A greenhouse robot's driven wheel stands in a well in the floor plate of its drum. A cover must keep what the tyre throws up off the guides and electrics. Datum: drum centre on the floor, x along the axle, z up.

- Plate top at z 96. The well spans x 161 to 219 and y ±90, and reaches x 233 over y ±53. Over y ±33 it runs on inward to x 88, for axle and carrier; a rubber apron on the plate closes it round them and ends at x 159.
- M4 threads in the plate at (172, ±101).
- Tyre 165 mm across, 45 wide, its middle at x 190 and z 82.5. The brake, 94 across, ends at x 229.
- The wheel rises 16 mm and drops 20. Its 17 mm axle runs inward, towards x 0, and moves with it.
- Room: sprung carrier's face at x 158, skirt inside radius 248.5, 20 mm posts at (195, ±112), lid at z 234.
- Wet grit and fertiliser; no load but its own weight.
- 40 a year.

The cover has to follow a moving wheel closely in a crowded drum, so I draw its inside from the wheel at the top of its travel. The risen tyre reaches z 181 and the roof lies at 187. Fore and aft there are 7.5 mm. A lower bulge covers the brake, with 6 mm over it when risen and 4 mm at its end.

The roof is a half round, which fits the tyre and sheds grit. A slot 21 mm wide runs up to z 109 in the inner wall and leaves the risen axle 2 mm above and at each side. That wall's outer face stays 1.5 mm off the carrier.

Forty a year do not pay for a mould, and two joined arches with a slot are awkward in sheet. Printed PA12 does it in one piece and stands the wet. Nothing loads the walls, so 2.5 mm is enough. Two tabs, 5 mm thick, take the M4 screws.

The model, in FreeCAD:

```python
"""Wheel box. Covers a wheel and its brake, and keeps what the tyre throws off the guides and the electrics."""

import math
import FreeCAD as App
import Part
from FreeCAD import Vector

CLEAR = {3: 3.4, 4: 4.5, 5: 5.5, 6: 6.6, 8: 9}
BOTTOM_Z, BOTTOM_T = 88, 8
BOTTOM_TOP = BOTTOM_Z + BOTTOM_T
WHEEL_D = 165
WHEEL_X = 190
AXLE_D = 17
AXLE_Z = WHEEL_D / 2
BRAKE_D, BRAKE_END = 94, 39  # the brake's cover, and how far it stands out from the tyre's middle
BUMP = 16
WELL_W = 58
WELL_L = 180
BRAKE_WELL_X = WHEEL_X + BRAKE_END + 4
BRAKE_WELL_L = BRAKE_D + 12
BOX_WALL, BOX_ROOM, BOX_TAB, BOX_SCREWS = 2.5, 6, (18, 5), [(172, -101), (172, 101)]


def block(x0, x1, y0, y1, z0, z1):
    return Part.makeBox(x1 - x0, y1 - y0, z1 - z0, Vector(x0, y0, z0))


def arch(x0, x1, width, top):
    """A block along x with a round top, from below the bottom plate."""
    r = width / 2
    z0 = BOTTOM_Z - 1
    a, b = Vector(x0, -r, z0), Vector(x0, r, z0)
    c, d = Vector(x0, r, top - r), Vector(x0, -r, top - r)
    wire = Part.Wire([
        Part.makePolygon([d, a, b, c]),
        Part.Arc(c, Vector(x0, 0, top), d).toShape(),
    ])
    return Part.Face(wire).extrude(Vector(x1 - x0, 0, 0))


def wells(grow):
    wheel = arch(inner - grow, outer + grow, WELL_L + 2 * grow, WHEEL_D + BUMP + BOX_ROOM + grow)
    brake = arch(WHEEL_X, BRAKE_WELL_X + grow, BRAKE_WELL_L + 2 * grow, AXLE_Z + BRAKE_D / 2 + BUMP + BOX_ROOM + grow)
    return wheel.fuse(brake)


inner, outer = WHEEL_X - WELL_W / 2 + 1, WHEEL_X + WELL_W / 2
box = wells(BOX_WALL).cut(wells(0))
box = box.cut(arch(inner - 2 * BOX_WALL, WHEEL_X, AXLE_D + 4, AXLE_Z + AXLE_D / 2 + BUMP + 2))
box = box.cut(block(inner - 10, BRAKE_WELL_X + 10, -WELL_L, WELL_L, BOTTOM_Z - 10, BOTTOM_TOP))
for x, y in BOX_SCREWS:
    y0, y1 = sorted((math.copysign(WELL_L / 2 + 1, y), y + math.copysign(7, y)))
    box = box.fuse(block(x - BOX_TAB[0] / 2, x + BOX_TAB[0] / 2, y0, y1, BOTTOM_TOP, BOTTOM_TOP + BOX_TAB[1]))
for x, y in BOX_SCREWS:
    box = box.cut(Part.makeCylinder(CLEAR[4] / 2, BOX_TAB[1] + 2, Vector(x, y, BOTTOM_TOP - 1)))

result = box.removeSplitter()
Part.show(result)
```
